This is the fixed core of a drone's outrunner motor: it joins the wound stator and both shaft bearings to the pod, under 70 N of lift and 3 N m of peak torque. Taking the pod's seat as zero, the 2.5 mm pod floor has a 23 mm register hole and four 4.5 mm holes on a 34 mm circle; the stator's 26 mm bore starts 10 mm up and is 15 mm long, its windings hang 3 mm lower from 19.5 mm radius outward, and the spinning bell begins at 26.6 mm. The 8 mm shaft runs in two bearings of 8 x 19 x 6 mm, set as far apart as the room allows, and 600 bases are needed a year.

Everything here must share one axis, so the part is turned from 6061 bar in two holdings, and only the four threads are added in a jig.

A 22.9 mm spigot enters the pod's register. The flange above it is 42 mm across and 5.6 mm thick, which leaves 1.4 mm under the windings and gives the M4 screws thread over its full thickness. Peak torque puts 3 / 0.017 / 4 = 44 N on each screw, so four are ample.

A 29 mm shoulder carries the stator at the required 10 mm. Above it the post is 25.94 mm, leaving a thin glue line in the stator's bore.

The lower bearing sits partly inside the spigot and the upper one at the very top, so their centres are 21.6 mm apart. Both seats are 19.02 mm for retaining compound, and a 17.02 mm bore between them leaves a shoulder for each outer ring. The top ends 1 mm below the bell, where a preload washer fits.

The model, in build123d:

```python
"""Motor base, about Z with its spigot down. The pod's seat is at z = 4, so heights here are 4 more than those from the seat."""

import math
from build123d import *

M4 = 4
LEAD_IN = 0.4
POD_SEAT = 4  # face that the motor stands on
MOTOR_CIRCLE = 34  # four M4
MOTOR_PILOT = 23
BASE_BOTTOM = 2
BASE_FLANGE_D = 42
BASE_FLANGE_TOP = 9.6
BASE_SHOULDER_D = 29
BASE_TOP = 29.6  # leaves 1 for the wave washer
STATOR_BORE = 26
STACK_FROM = 14  # underside of the laminations
MOTOR_BEARING = (8, 11.5, 19, 6)  # 698: bore, inner ring, outside, width
MOTOR_BEARING_SEAT = 19.02  # leaves play for retaining compound


def polar(radius, angle):
    return radius * math.cos(math.radians(angle)), radius * math.sin(math.radians(angle))


def circle_of(diameter, count=4, start=45):
    return [polar(diameter / 2, start + 360 * k / count) for k in range(count)]


def half_section(profile, plane=Plane.XZ):
    """The face that a turned piece is revolved from, of (radius, place along the axis) corners."""
    with BuildSketch(plane) as section:
        Polygon(*profile, align=None)
    return section.sketch


def discs(diameter, points, plane=Plane.XY):
    with BuildSketch(plane) as pattern:
        with Locations(*points):
            Circle(diameter / 2)
    return pattern.sketch


SEAT_R, SEAT_L = MOTOR_BEARING_SEAT / 2, MOTOR_BEARING[3]
BASE_OUTSIDE = [(MOTOR_PILOT / 2 - 0.35, BASE_BOTTOM), (MOTOR_PILOT / 2 - 0.05, BASE_BOTTOM + 0.3), (MOTOR_PILOT / 2 - 0.05, POD_SEAT),
                (BASE_FLANGE_D / 2, POD_SEAT),
                (BASE_FLANGE_D / 2, BASE_FLANGE_TOP), (BASE_SHOULDER_D / 2, BASE_FLANGE_TOP), (BASE_SHOULDER_D / 2, STACK_FROM),
                (STATOR_BORE / 2 - 0.03, STACK_FROM),
                (STATOR_BORE / 2 - 0.03, BASE_TOP - LEAD_IN), (STATOR_BORE / 2 - 0.43, BASE_TOP)]
BASE_INSIDE = [(SEAT_R + 0.3, BASE_TOP), (SEAT_R, BASE_TOP - 0.3), (SEAT_R, BASE_TOP - SEAT_L), (SEAT_R - 1, BASE_TOP - SEAT_L),
               (SEAT_R - 1, BASE_BOTTOM + SEAT_L), (SEAT_R, BASE_BOTTOM + SEAT_L), (SEAT_R, BASE_BOTTOM + 0.3), (SEAT_R + 0.3, BASE_BOTTOM)]

with BuildPart() as base:
    revolve(half_section(BASE_OUTSIDE + BASE_INSIDE), Axis.Z)
    extrude(discs(M4, circle_of(MOTOR_CIRCLE)), BASE_FLANGE_TOP, mode=Mode.SUBTRACT)

result = base.part
```
